- Job: the white outer ring round the top of a lobby robot's base. It hides the electronics, leaves the laser scanner its view and carries the rear sensors and power controls.
- Datum: the robot's vertical axis and the floor; angles run from the robot's left, with 90° at the back and 270° in front.
- Outside diameter 510, flush with two hatches whose top edge is at 255. The waist shell begins at 350.
- Inside: a deck of 500 diameter, top at 255, and over the front half a sensor-bay roof of radius 250.3, top at 298. The ring is held on both.
- The scanner needs an open view from 255 to 296 high, over 172° centred on 270°.
- Three sonars for 22 holes at 50°, 90° and 130°, 322 high.
- Main switch at 99° and charging socket at 81°, both M20, 290 high.
- Knocks from luggage and shoes, indoors. 200 a year.

The ring is a plain cylinder, so it unrolls into a flat strip about 1,590 mm long. At 200 a year that settles the process: ABS sheet is cut flat with every opening in it, bent hot round a form and welded into a ring. No large mould is needed, and no hole has to be drilled in a curved wall.

The wall is 4 mm. With 510 outside, the inside radius is 251, which clears the bay's roof by 0.7.

The ring has no screw holes of its own. Seven separate ABS blocks, 10 high, are bonded to its inside, and an M4 screw goes down through each: into the deck at 20°, 70°, 110° and 160°, and into the bay's roof at 205°, 270° and 335°.

The ring stands from 255.5 to 349, leaving seams of 0.5 to the hatches and 1 to the waist. Over the front 172.8° everything below 296 is cut away. The slot is therefore open at the bottom, and a brow 53 mm high remains above the scanner.

The sonar holes are 22 mm. Switch and socket get 20.3 for their M20 threads. They sit 18° apart, about 80 mm round the skin, so both nuts can be turned.

The model, in CadQuery:

```python
"""Drum. The ring over the lidar's slot."""

import math
import cadquery as cq

DRUM_D = 510
DRUM_WALL = 4
DRUM_Z1 = 349
SLOT_Z0, SLOT_Z1, SLOT_BACK = 255, 296, -16  # the lidar looks out here
SWITCH_ANGLE, SOCKET_ANGLE, SWITCH_Z, SWITCH_D, SOCKET_D = 99, 81, 290, 20, 20
SONAR_Z, SONAR_D, SONAR_ANGLES = 322, 22, (50, 90, 130)
SEAM = 0.5


def sin(angle):
    return math.sin(math.radians(angle))


def cos(angle):
    return math.cos(math.radians(angle))


SLOT_ARC = 2 * math.degrees(math.acos(-2 * SLOT_BACK / DRUM_D))
PORTS = [
    *[(a, SONAR_Z, SONAR_D) for a in SONAR_ANGLES], (SWITCH_ANGLE, SWITCH_Z, SWITCH_D + 0.3), (SOCKET_ANGLE, SWITCH_Z, SOCKET_D + 0.3)]


def on_drum(angle, z):
    """A place on the drum's skin that faces outward."""
    return cq.Plane(
        origin=(DRUM_D / 2 * cos(angle), DRUM_D / 2 * sin(angle), z),
        xDir=(-sin(angle), cos(angle), 0),
        normal=(cos(angle), sin(angle), 0),
    )


drum = (
    cq.Workplane("XY", origin=(0, 0, SLOT_Z0 + SEAM))
    .circle(DRUM_D / 2)
    .circle(DRUM_D / 2 - DRUM_WALL)
    .extrude(DRUM_Z1 - SLOT_Z0 - SEAM)
)

slot = (
    cq.Workplane("XZ")
    .moveTo((DRUM_D - DRUM_WALL) / 2, (SLOT_Z0 + SLOT_Z1) / 2)
    .rect(4 * DRUM_WALL, SLOT_Z1 - SLOT_Z0)
    .revolve(SLOT_ARC, (0, 0, 0), (0, 1, 0))
    .rotate((0, 0, 0), (0, 0, 1), 270 - SLOT_ARC / 2)
)
drum = drum.cut(slot)

for angle, z, d in PORTS:
    drum = drum.cut(cq.Workplane(on_drum(angle, z)).circle(d / 2).extrude(2 * DRUM_WALL, both=True))

result = drum
```
